Children pull the battery pack out of a toy quadcopter to charge it, so its cell needs a hard shell, of which this is the open-topped lower part. From the middle of its outer underside: it holds a pouch cell of 20 x 38 x 7.5 mm and, over the cell from y = 4.5 to 19.2, a circuit board 21.8 mm wide and 0.8 thick, which must stay 1 mm or more clear of the pouch while plugging in presses it down at (2.4, 15.5) with up to 30 N. A lid is welded on at height 12, with a lip that reaches 1.3 mm down inside, and two cross ribs, 21.1 mm wide and 1 mm thick at y = -13 and 0.5, that reach down to 9.55 mm and hold the cell through a foam pad 1.5 mm thick; the pack slides into a bay of 24.9 x 41.7 mm. Plan for 200,000 a year, and for drops from 1 m.

The plug's push must end in the case and never in the pouch. Three pairs of ribs on the long walls centre the cell with 0.25 mm of play, and the last two pairs also carry the board. They end at 10.1 mm, which is 1.6 mm above the cell's top at 8.5. Under 30 N the board sags about 0.43 mm between its ribs (a beam 14.7 mm wide on a span of 21.2 mm, at 20 GPa), so 1.17 mm stays clear of the pouch; ribs that end at 9.8 mm would leave only 0.87 mm, 0.13 mm too little. The push lies over the last pair, so one rib takes about 18 N. The board has 0.23 mm of play to each side, and when it lies over to one side only 0.32 mm of overlap is left: on a rib 1.1 mm wide that makes 62 MPa, too much for ABS. So the last pair is 3 mm wide along the wall, which brings this down to 20 MPa, about half of ABS's limit and still to be tested. The wall is 1.8 mm thick there, and may sink a little on the outside.

The lid's designer is asked to cut the lip from 1.3 to 1 mm. It then comes down 0.1 mm above the board and keeps it there; at 1.3 mm it would land on the board and hold the lid 0.2 mm open. The board's socket stands 0.1 mm short of the plug's body when the pack is latched. The first pair of ribs ends at 9 mm, because at 10.1 mm the lid's cross rib at y = -13 would land on it and hold the lid 0.55 mm open.

ABS is tough and welds well to a lid of its own kind. The box is 24.4 x 41.2 mm at the rim, 0.25 mm clear of the bay on each side. The walls are 1.05 mm and the floor 1 mm. Inside and outside lean by the same 0.6°, so the wall is even and the part leaves a plain two-part mould.

The part in CadQuery (millimetres):

```python
"""Battery case."""

import math
import cadquery as cq

WALL = 1
FIT = 0.1
BOARD_T = 0.8
CELL = (20, 38, 7.5)
PACK_W = 24.4
PACK_L = 41.2
PACK_R = 2.2
PACK_Z = 6
CASE_H = 12
CASE_WALL = 1.05
PACK_DRAFT = 0.6
CELL_PLAY = 0.25
LID_Z = PACK_Z + CASE_H
LID_LIP = 1  # asked of the lid, in place of 1.3
GUARD_Z = LID_Z - LID_LIP - FIT - BOARD_T  # its underside stands 1.6 mm clear of the pouch, and 1.17 mm as the plug is pushed in
# Ribs centre the cell, and the last two pairs carry the protection board: y, width along the wall, top.
# The first pair ends below the lid's cross rib; the last is wide, as it takes the plug's push.
CASE_RIBS = [(-13, WALL + FIT, 9), (7, WALL + FIT, GUARD_Z - PACK_Z), (15.5, 3, GUARD_Z - PACK_Z)]


def prism(w, l, r, at, z0, z1, draft):
    """w x l with corners r at z0, drawn up or down to z1. It narrows by the draft."""
    profile = cq.Sketch().rect(w, l)
    if r:
        profile = profile.vertices().fillet(r).reset()
    plane = cq.Plane((*at, z0), (1, 0, 0), (0, 0, math.copysign(1, z1 - z0)))
    return cq.Workplane(plane).placeSketch(profile).extrude(abs(z1 - z0), taper=draft)


def make_battery_case():
    """Its origin is the middle of its underside."""
    rib = CELL[0] / 2 + CELL_PLAY
    case = (
        prism(PACK_W, PACK_L, PACK_R, (0, 0), CASE_H, 0, PACK_DRAFT)
        .faces("<Z")
        .edges()
        .fillet(0.8)
        .cut(prism(PACK_W - 2 * CASE_WALL, PACK_L - 2 * CASE_WALL, PACK_R - CASE_WALL, (0, 0), CASE_H, WALL, PACK_DRAFT))
        .edges(cq.selectors.BoxSelector((-PACK_W, -PACK_L, WALL - FIT / 2), (PACK_W, PACK_L, WALL + FIT / 2)))
        .fillet(0.5)
    )
    for side in (1, -1):
        for y, width, top in CASE_RIBS:
            case = case.union(prism(WALL + 0.3, width, 0, (side * (rib + (WALL + 0.3) / 2), y), WALL, top, PACK_DRAFT))
    return case


result = make_battery_case()
```
